We want the main skin of a lid for the valve hood on a robot's carriage: top and both sides in one. A flat front panel and a rear panel are welded to it afterwards. The rear panel curves from the hood's back up into the top, with an inside radius of 110 mm.

The hood is 460 mm wide and 455 deep outside. Heights count from the underside of its floor: the left wall ends at 185 mm, the right wall at 117. The front wall rises to 257 mm on the left and slopes down to 117 at the right. Each side wall has two M4 clinch nuts, 92 and 372 mm behind the hood's front, at 177.5 mm on the left and 104.5 on the right. Valves, cables and a chain end inside reach 170 mm. The lid has to shed mist and dust over the walls' edges, and come off without disturbing anything inside.

It carries nothing but itself, though it stops hard with the carriage now and then. Being the most visible cover, it should have no exposed joints on top. 120 a year.

No joint on top means one sheet from side to side. It is DC01, 1.5 mm, laser-cut with its rear edge shaped to meet the curved panel, bent, welded to both panels and powder-coated. That gauge holds its shape over 460 mm and still welds and dresses cleanly.

The sheet goes up the left side, across the top at 303 mm, down a slope on the right and ends in an upright side. Its three bends have inside radii of 15, 40 and 30 mm. The top leaves over 130 mm above the cables.

Its sides lie outside the hood's walls, so that mist runs off outside. They come down to 165 mm on the left and 92 on the right, and overlap the walls by 20 and 25 mm.

Two M4 button screws a side go through the overlap. With these and the front panel's screws out, the lid lifts straight off. The hood measures 460 by 455 mm outside. A lid of just that size inside would jam, as four coats of powder of some 0.08 mm each take another 0.3 mm. So the lid measures 461 by 456 mm inside, 0.5 mm more on every side, of which the powder leaves over 0.3 mm. The panels' designer is asked to make both panels 1 mm wider, and to set the front one 0.5 mm further forward and the rear one 0.5 mm further back; the screw holes stay in line with their nuts.

CAD program (build123d, mm):

```python
"""Lid shell, in the carriage's coordinates: z points up, and the underside of the hood's floor lies at z = 1275.
The hood's middle lies at x = 0 and its front at y = 90."""

import functools
import math
from collections import namedtuple
from build123d import *

X, Y, Z = Vector(1, 0, 0), Vector(0, 1, 0), Vector(0, 0, 1)
CUT, KEEP = Mode.SUBTRACT, Mode.INTERSECT
ARM_X = -200
Metric = namedtuple("Metric", "pitch clear sink head key")
METRIC = {3: Metric(0.5, 3.4, 6.5, 5.5, 2.5), 4: Metric(0.7, 4.5, 8, 7, 3), 5: Metric(0.8, 5.5, 9.5, 8.5, 4),
          6: Metric(1, 6.6, 11, 10, 5), 8: Metric(1.25, 9, 14, 13, 6), 10: Metric(1.5, 11, 17.5, 16, 8),
          12: Metric(1.75, 13.5, 20, 18, 10), 16: Metric(2, 17.5, 26, 24, 14), 20: Metric(2.5, 22, 33, 30, 17)}
CLINCH = {3: (4.2, 6.3, 1.5), 4: (5.4, 7.9, 2), 6: (8.7, 11, 4)}  # self-clinching nuts: shank, body, height
LINK_PITCH = 50
LINK_H = 45
LINK_BAR = 3.5
LINK_BEND = 28
LINK_SOLE = LINK_H / 2 + 2.5  # from an end link's pins to the face that it is screwed to
BROAD_CHAIN, SLIM_CHAIN = 95, 57
SHEET = 2
HOOD_X, HOOD_Y, HOOD_Z = 230, (90, 545), 1275
LID_T, LID_TOP, LID_LAP, LID_ROUND = 1.5, 1578, 25, 110
LID_PLAY = 0.5  # between the hood's walls and the lid on every side, with room for the powder on both
LID_X, LID_Y = HOOD_X + LID_PLAY, (HOOD_Y[0] - LID_PLAY, HOOD_Y[1] + LID_PLAY)
LID_SLOPE = [(100, LID_TOP, 40), (LID_X, 1462, 30)]
LID_EDGE = [(-LID_X, 1507), (73, 1507), (190, 1367), (LID_X, 1367)]
LID_SKIRT = 1440  # lower edge at the left and rear
KICK_Z = (938, 1168)


def bar(xs, ys, zs, mode=Mode.ADD):
    """A box between limits; a single number stands for that much to each side."""
    spans = [s if isinstance(s, tuple) else (-s, s) for s in (xs, ys, zs)]
    with Locations(tuple(sum(s) / 2 for s in spans)):
        Box(*(abs(s[1] - s[0]) for s in spans), mode=mode)


def rods(points, way, d, length, start=0, mode=Mode.ADD):
    with Locations(*[Plane(Vector(p) + way * start, z_dir=way) for p in points]):
        Cylinder(d / 2, length, align=(Align.CENTER, Align.CENTER, Align.MIN), mode=mode)


def holes(points, way, d, depth, start=0):
    rods(points, way, d, depth, start, CUT)


def tapped(points, way, d, depth, start=0):
    """A blind thread, with the tap drill running on under it."""
    holes(points, way, d, depth, start)
    holes(points, way, d - METRIC[d].pitch, depth + 2 * METRIC[d].pitch, start)


def outline(plane, corners):
    """A polygon; a third number rounds that corner."""
    with BuildSketch(plane) as sketch:
        with BuildLine():
            ends = []
            for a, b, c in zip([corners[-1], *corners], corners, [*corners[1:], corners[0]]):
                corner = Vector(*b[:2])
                back, on = (Vector(*a[:2]) - corner).normalized(), (Vector(*c[:2]) - corner).normalized()
                radius, half = b[2] if len(b) > 2 else 0, math.radians(back.get_angle(on)) / 2
                ends.append((corner + back * radius / math.tan(half), corner + on * radius / math.tan(half)))
                if radius:
                    ThreePointArc(ends[-1][0], corner + (back + on).normalized() * (radius / math.sin(half) - radius), ends[-1][1])
            for (_, start), (end, _) in zip(ends, [*ends[1:], ends[0]]):
                if (end - start).length > 1e-6:
                    Line(start, end)
        make_face()
    return sketch.sketch


def prism(axis, span, corners, mode=Mode.ADD):
    """An outline in the other two coordinates, extruded along an axis."""
    low, high = sorted(span if isinstance(span, tuple) else (-span, span))
    plane = Plane.YZ.offset(low) if axis == X else Plane.XZ.offset(-low) if axis == Y else Plane.XY.offset(low)
    extrude(outline(plane, corners), high - low, dir=axis, mode=mode)


def frame(origin, x, z):
    return Plane(origin, x_dir=x, z_dir=z).location


def point(place, *at):
    return (place * Pos(*at)).position


def heading(place, way):
    return point(place, *way) - place.position


class Screws:
    """A set of screws: where their heads bear, the way they go in, how much they clamp and how deep the heads are sunk."""

    def __init__(self, d, length, heads, way, grip, sunk=0, kind="Cap screw"):
        self.d, self.length, self.heads, self.way = d, length, [Vector(h) for h in heads], way
        self.grip, self.sunk, self.kind = grip, sunk, kind

    def at(self, place):
        return Screws(self.d, self.length, [point(place, *h) for h in self.heads], heading(place, self.way), self.grip, self.sunk, self.kind)

    def clear(self, d=0):
        holes(self.heads, self.way, d or METRIC[self.d].clear, self.grip + 0.5, -0.5)
        if self.sunk:
            holes(self.heads, -self.way, METRIC[self.d].sink, self.sunk)

    def tap(self, through=0):
        if through:
            holes(self.heads, self.way, self.d, through, self.grip)
        else:
            tapped(self.heads, self.way, self.d, math.ceil(self.length - self.grip + 2 * METRIC[self.d].pitch), self.grip)

    def clinch(self, sheet):
        holes(self.heads, self.way, CLINCH[self.d][0], sheet, self.grip)

    def threads(self, depth):
        return [thread(self.d, h + self.way * self.grip, h + self.way * (self.grip + depth)) for h in self.heads]


def thread(d, start, end, male=False, pitch=None):
    return {"male": male, "d": d, "pitch": pitch or METRIC[d].pitch, "from": list(start), "to": list(end)}


def buttons(d, length, heads, way, grip):
    return Screws(d, length, heads, way, grip, kind="Button screw")


SIDES = (-1, 1)


class Chain:
    """A chain of count links from a fixed first link to a last link, whose pin lies at (reach, height)."""

    def __init__(self, name, width, place, count, reach, height, feet):
        self.name, self.width, self.place, self.count, self.reach, self.height, self.feet = name, width, place, count, reach, height, feet

    def lay(self, start, sag):
        """The hinge angles, and each link's pin and heading, when the bend begins at link start and falls short of a half turn by sag."""
        end = start + (180 - sag) / LINK_BEND
        angles = [LINK_BEND * max(0, min(i + 1, end) - max(i, start)) for i in range(self.count - 1)] + [sag]
        links, x, z, turn = [], 0, 0, 0
        for angle in angles:
            turn += angle
            links.append((x, z, turn))
            x, z = x + LINK_PITCH * math.cos(math.radians(turn)), z + LINK_PITCH * math.sin(math.radians(turn))
        return angles, links

    def pose(self, travel=0):
        """The chain as it lies when its moving end has gone so far toward the bend."""
        start, sag = ((self.reach + travel) / LINK_PITCH + self.count - 180 / LINK_BEND) / 2, 0
        for _ in range(40):
            (x, z, _), (x1, z1, _), (x2, z2, _) = (self.lay(start + a, sag + b)[1][-1] for a, b in ((0, 0), (1e-4, 0), (0, 1e-4)))
            dx, dz, det = self.reach + travel - x, self.height - z, ((x1 - x) * (z2 - z) - (x2 - x) * (z1 - z)) / 1e-4
            start, sag = start + (dx * (z2 - z) - dz * (x2 - x)) / det, sag + (dz * (x1 - x) - dx * (z1 - z)) / det
        return self.lay(start, sag)

    @functools.cached_property
    def links(self):
        return [self.place * Pos(x, 0, z) * Rot(0, -turn, 0) for x, z, turn in self.pose()[1]]

    def screws(self, end, packing=0):
        """The screws of the first (0) or last (-1) link."""
        side = self.feet[end]
        heads = [(LINK_PITCH / 2, s * (self.width / 2 - 14), side * (LINK_H / 2 - LINK_BAR)) for s in SIDES]
        return buttons(4, 12, heads, Z * side, LINK_SOLE - LINK_H / 2 + LINK_BAR + packing).at(self.links[end])


TRAVERSE_CHAIN = Chain("traverse chain", BROAD_CHAIN, Pos(1480, 410, 693), 38, -1360, 274, (-1, 1))
KICK_CHAIN = Chain("kick chain", SLIM_CHAIN, frame((42, 345, 1400), Y, -Z), 39, -690, 1400 - KICK_Z[1] - SHEET - LINK_SOLE, (1, -1))
LIFT_CHAIN = Chain("lift chain", SLIM_CHAIN, frame((-210, -958, 1290), Z, X), 35, 1150, 207, (-1, -1))
LID_SIDE_SCREWS = [buttons(4, 8, [(s * (LID_X + LID_T), y, z + LID_LAP / 2) for y in (182, 462)], -X * s, LID_T)
                   for s, z in zip(SIDES, (LID_SKIRT, LID_EDGE[-1][1]))]
LID_SECTION = [(-LID_X, LID_SKIRT), (-LID_X, LID_TOP, 15), *LID_SLOPE, LID_EDGE[-1]]


@functools.cache
def lid_room():
    """The room under the lid. Its rear curve meets the top at a slight crease, where the seam is dressed."""
    with BuildPart() as room:
        prism(Y, LID_Y, [(-LID_X, LID_EDGE[-1][1]), *LID_SECTION[1:]])
        prism(X, LID_X, [(LID_Y[0], LID_EDGE[-1][1]), (LID_Y[1], LID_EDGE[-1][1]), (LID_Y[1], LID_TOP + 2, LID_ROUND), (LID_Y[0], LID_TOP + 2)], KEEP)
    return room.part


def lid_faces(rear):
    ways = [(face, face.normal_at()) for face in lid_room().faces()]
    return [face for face, way in ways if way.Z > -0.5 and (way.Y > 0.01 if rear else abs(way.Y) < 0.01)]


ARM = Pos(ARM_X, 0, 0)
HERE = Location()


def datum(body):
    return HERE if body == "frame" or body.startswith(TRAVERSE_CHAIN.name) else ARM


def chain_bodies(chain, fixed, moving):
    return [fixed, *(f"{chain.name} {i}" for i in range(1, chain.count - 1)), moving]


CHAIN_ENDS = {TRAVERSE_CHAIN: ("frame", "carriage"), KICK_CHAIN: ("carriage", "kick beam"), LIFT_CHAIN: ("kick beam", "second stage")}


def waypoint(body, at, way):
    return [body, [round(v, 2) for v in at], [round(v, 4) for v in way]]


def through(chain, across, row):
    """A lane through every link of a chain."""
    names = chain_bodies(chain, *CHAIN_ENDS[chain])
    return [waypoint(body, point(datum(names[0]) * link, LINK_PITCH / 2, across, row), heading(link, X)) for body, link in zip(names, chain.links)]


with BuildPart() as piece:
    for face in lid_faces(rear=False):
        add(Solid.thicken(face, LID_T))
    bar((-LID_X - LID_T, 0), LID_Y, (HOOD_Z, LID_SKIRT), CUT)
    for screws in LID_SIDE_SCREWS:
        screws.clear()

result = piece.part
```
